A robot servo needs a back that closes its electronics and carries the free end of a swinging U bracket. Datum: output axis z, servo's front face z = 0; positions x/y in mm.

- Closes a case of x −23 to 61, y ±23 at z = −41, by M3 screws at −19/±12.5, 12.5/±19, 50.5/±19 and 3 mm pins at −12.5/−19, 57/12.5.
- Clears a motor 28 across at 41.67/3.01, which ends at z = −52.
- Takes in the control board, at x −9.5 to 27.1, y ±14.3, z −42.6 to −41, with ears to y ±20.5 at x −8 to 8 and 23 to 29.5. Under it, the motor's leads and their tab reach z = −51.5.
- Carries a ball bearing, 8 × 16 × 5, on the output axis, at z −62 to −57. It must slide 1.5 inward and 0.4 outward, and is kept by an M3 screw and washer.
- The bearing's housing is 33 across; the bracket's leg passes at z = −63 and puts 311 N on it.
- Guides a 5.2 mm lead round that housing, to a clip with an M3 screw at 42/−19.
- Takes M3 screws at −19, 19 and 57/±19.
- 1,000 a year.

The bearing's boss and the lead's guide both stand on the back, so I mill them in one piece with the cover, from 7075-T6. No joint then lies between boss and cover.

The boss is 7.99 mm across, a sliding fit, and ends at z = −62.4. A 10.4 mm shoulder at z = −55.5 stops the bearing after its 1.5 mm of inward travel. With 311 N at the leg, 8.5 mm from the shoulder, bending is 2,640 / 49 = 54 MPa, low for this alloy.

The lead lies under a hook that curves round the axis on the −y side. Its gap is 5.4 mm, its roof 1.2, and it opens outward so that the lead slips in sideways. The hook starts at radius 17.3, clear of the 16.5 mm housing, and ends 2.4 mm short of the leg.

The back is 2 mm thick over the electronics and 1.5 behind the motor, where the chamber goes down to z = −52.5.

The model, in FreeCAD:

```python
"""Rear cover. Its back takes the case screws and the mounting screws, and carries the lead's hook and the boss of the idler, which is the bearing in its housing"""

import math

import FreeCAD as App
import Part
from FreeCAD import Vector


def polar(radius, angle, origin=(0, 0)):
    return (origin[0] + radius * math.cos(math.radians(angle)), origin[1] + radius * math.sin(math.radians(angle)))


PITCH = {2: 0.4, 3: 0.5}
CLEARANCE = {2: 2.2, 3: 3.4}
RUN_OUT = 1  # drilled on below a thread or a reamed hole
DRILL_ANGLE = 118
LEAD_IN = 0.3  # chamfer at the mouth of a seat and at the end of a shaft
HOLE_CHAMFER = 0.2
COUNTERBORE_D = 6
SLIDING, SLIP = 0.01, 0.03  # on the diameter: bearing rings that go on by hand; locating and running fits
REAMING_STOCK = 0.2
GRID = 38  # M3 mounting holes, two rows of three
MARGIN = 4
CASE_L, CASE_W = 2 * GRID + 2 * MARGIN, GRID + 2 * MARGIN
CASE_R = 2.5
NEAR_X, FAR_X = -CASE_W / 2, CASE_L - CASE_W / 2
REAR_SEAM_Z = -41
BACK_Z = -54
FACE_CHAMFER, SEAM_CHAMFER = 0.5, 0.2
ROW_Y = GRID / 2
MOUNT_HOLES = [(-ROW_Y + k * GRID, side * ROW_Y) for k in range(3) for side in (1, -1)]
MOUNT_THREAD = 7
SCREW_OFFSET = 6.5  # of a case screw from its mounting hole
CASE_SCREWS = [(x, side * y) for x, y in ((-ROW_Y, ROW_Y - SCREW_OFFSET), (ROW_Y - SCREW_OFFSET, ROW_Y), (ROW_Y + GRID - SCREW_OFFSET, ROW_Y)) for side in (1, -1)]
COUNTERBORE_DEPTH = 3.1
REAR_DOWELS = [(-ROW_Y + SCREW_OFFSET, -ROW_Y), (ROW_Y + GRID, ROW_Y - SCREW_OFFSET)]  # the far one stands in the end wall, clear of the motor's chamber
DOWEL_D = 3
DOWEL_DEPTH = 4.5
# module, pinion, wheel, bearing: the direction from the wheel's axis to the pinion's
MESHES = [(0.4, 14, 46, 130), (0.4, 13, 48, -84), (0.5, 12, 46, -2), (0.7, 12, 36, 45), (0.8, 12, 44, -14)]
AXES = [(0, 0)]  # motor, four compound gears, output
for module, pinion, wheel, bearing in reversed(MESHES):
    AXES = [polar(module * (pinion + wheel) / 2, bearing, AXES[0])] + AXES
MOTOR_XY = AXES[0]
MOTOR_CHAMBER_D = 28.4
MOTOR_FLOOR_Z = -52.5
HORN_Z = 5
SPAN = 68  # over horn and idler, which leaves the lead 9 between the case and the rear leg
IDLER_Z = HORN_Z - SPAN
IDLER_T = 6
IDLER_BEARING = (8, 16, 5, 10.6)  # 688
IDLER_BEARING_Z = IDLER_Z + IDLER_T - IDLER_BEARING[2]
BOSS_D = IDLER_BEARING[0] - SLIDING
IDLER_FLOAT_IN, IDLER_FLOAT_OUT = 1.5, 0.4  # its bearing slides on the boss: in, to let the swing bracket over its pilot, and out to whatever width that was bent
BOSS_SHOULDER_D, BOSS_SHOULDER_Z, BOSS_END_Z = 10.4, IDLER_Z + IDLER_T + IDLER_FLOAT_IN, IDLER_BEARING_Z - IDLER_FLOAT_OUT
BAY_X, BAY_L, BAY_W, BAY_R = -15, 50, 29.6, 3.5
BAY_FLOOR_Z = -52
LOBES, LOBE_W = [(-8.5, 8.5), (22.5, 38)], 42  # where the bay widens between the screws
END_WALL = 2
ENTRY_W = 17
ENTRY_R = 2.5
HOOK_FROM, HOOK_ANGLE = -115, 40  # a hook on the back holds the lead off the idler and under the swinging leg
HOOK_R, HOOK_WALL, HOOK_OUTER_R, HOOK_GAP, HOOK_ROOF = 17.3, 1.5, 22.2, 5.4, 1.2
CLIP_SCREW = (42, -ROW_Y)  # a clip beyond the leg's reach keeps the lead taut


def turned(points):
    """A round piece, from the (radius, z) corners of its half section."""
    corners = [Vector(r, 0, z) for r, z in points]
    section = Part.Face(Part.makePolygon(corners + corners[:1]))
    return section.revolve(Vector(0, 0, 0), Vector(0, 0, 1), 360)


def drill_point(d):
    return d / 2 / math.tan(math.radians(DRILL_ANGLE / 2))


def tapped_hole(d, depth):
    """A blind thread from z = 0 downward, with its drilled run-out and point."""
    core, drilled = (d - PITCH[d]) / 2, depth + RUN_OUT
    return turned([(0, 0), (d / 2 + HOLE_CHAMFER, 0), (d / 2, -HOLE_CHAMFER), (d / 2, -depth), (core, -depth), (core, -drilled), (0, -drilled - drill_point(2 * core))])


def reamed_hole(d, depth):
    """Reamed from z = 0 downward, with its drilled run-out and point."""
    core, drilled = (round(d) - REAMING_STOCK) / 2, depth + RUN_OUT
    return turned([(0, 0), (d / 2 + LEAD_IN, 0), (d / 2, -LEAD_IN), (d / 2, -depth), (core, -depth), (core, -drilled), (0, -drilled - drill_point(2 * core))])


def seat(d, depth, lead=LEAD_IN):
    """A flat-bottomed bore from z = 0 downward, with a lead-in."""
    return turned([(0, 0), (d / 2 + lead, 0), (d / 2, -lead), (d / 2, -depth), (0, -depth)])


def from_front(z, points, hole):
    return [hole.translated(Vector(x, y, z)) for x, y in points]


def from_behind(z, points, hole):
    flipped = hole.rotated(Vector(0, 0, 0), Vector(1, 0, 0), 180)
    return [flipped.translated(Vector(x, y, z)) for x, y in points]


def rim(part, z):
    """The edges of the face at that height."""
    return [e for e in part.Edges if abs(e.CenterOfMass.z - z) < 1e-6]


def upright(part):
    """The edges that rise from one level to another."""
    return [e for e in part.Edges if e.BoundBox.ZLength > 1]


def span(x0, x1, width, radius, z0, z1):
    """A block from x0 to x1 and z0 to z1, with rounded corners."""
    block = Part.makeBox(x1 - x0, width, z1 - z0, Vector(x0, -width / 2, z0))
    return block.makeFillet(radius, upright(block))


def rear_bay():
    """The electronics bay, open to the motor and to the lead's entry, with room for the board's ears and the motor's leads."""
    motor = Part.makeCylinder(MOTOR_CHAMBER_D / 2, REAR_SEAM_Z - MOTOR_FLOOR_Z, Vector(*MOTOR_XY, MOTOR_FLOOR_Z))
    rooms = [span(BAY_X, BAY_X + BAY_L, BAY_W, BAY_R, BAY_FLOOR_Z, REAR_SEAM_Z),
             span(NEAR_X + END_WALL, 0, ENTRY_W, ENTRY_R, BAY_FLOOR_Z, REAR_SEAM_Z)]
    rooms += [span(x0, x1, LOBE_W, ENTRY_R, BAY_FLOOR_Z, REAR_SEAM_Z) for x0, x1 in LOBES]
    return motor.multiFuse(rooms).removeSplitter()


def lead_hook():
    """The lead's hook, standing on the back."""
    inner, outer = [[Vector(*polar(radius, HOOK_FROM + k * HOOK_ANGLE / 2), BACK_Z) for k in range(3)] for radius in (HOOK_R, HOOK_OUTER_R)]
    outline = Part.Wire([
        Part.Arc(*inner).toShape(),
        Part.LineSegment(inner[2], outer[2]).toShape(),
        Part.Arc(*reversed(outer)).toShape(),
        Part.LineSegment(outer[0], inner[0]).toShape(),
    ])
    hook = Part.Face(outline).extrude(Vector(0, 0, -HOOK_GAP - HOOK_ROOF))
    hook = hook.makeFillet(HOOK_WALL / 2, upright(hook))
    base = Vector(0, 0, BACK_Z - HOOK_GAP)
    gap = Part.makeCylinder(CASE_W / 2, HOOK_GAP, base).cut(Part.makeCylinder(HOOK_R + HOOK_WALL, HOOK_GAP, base))
    return hook.cut(gap)


shoulder_z, end_z, boss = BOSS_SHOULDER_Z, BOSS_END_Z, BOSS_D / 2
cover = span(NEAR_X, FAR_X, CASE_W, CASE_R, BACK_Z, REAR_SEAM_Z)
cover = cover.makeChamfer(FACE_CHAMFER, rim(cover, BACK_Z))
cover = cover.makeChamfer(SEAM_CHAMFER, rim(cover, REAR_SEAM_Z))
idler_boss = turned([(0, BACK_Z), (BOSS_SHOULDER_D / 2, BACK_Z), (BOSS_SHOULDER_D / 2, shoulder_z), (boss, shoulder_z),
                     (boss, end_z + LEAD_IN), (boss - LEAD_IN, end_z), (0, end_z)])
cover = cover.fuse(lead_hook()).fuse(idler_boss).removeSplitter()
cover = cover.cut(rear_bay())

# M3 through the boss
holes = from_behind(end_z, [(0, 0)], seat(3, BAY_FLOOR_Z - end_z, HOLE_CHAMFER))
holes += from_front(REAR_SEAM_Z, REAR_DOWELS, reamed_hole(DOWEL_D + SLIP, DOWEL_DEPTH))
clearance = Part.makeCylinder(CLEARANCE[3] / 2, REAR_SEAM_Z - BACK_Z)
holes += from_front(BACK_Z, CASE_SCREWS, clearance)
holes += from_behind(BACK_Z, CASE_SCREWS, seat(COUNTERBORE_D, COUNTERBORE_DEPTH, HOLE_CHAMFER))
holes += from_behind(BACK_Z, [*MOUNT_HOLES, CLIP_SCREW], tapped_hole(3, MOUNT_THREAD))
for hole in holes:
    cover = cover.cut(hole)

result = cover.removeSplitter()
Part.show(result)
```
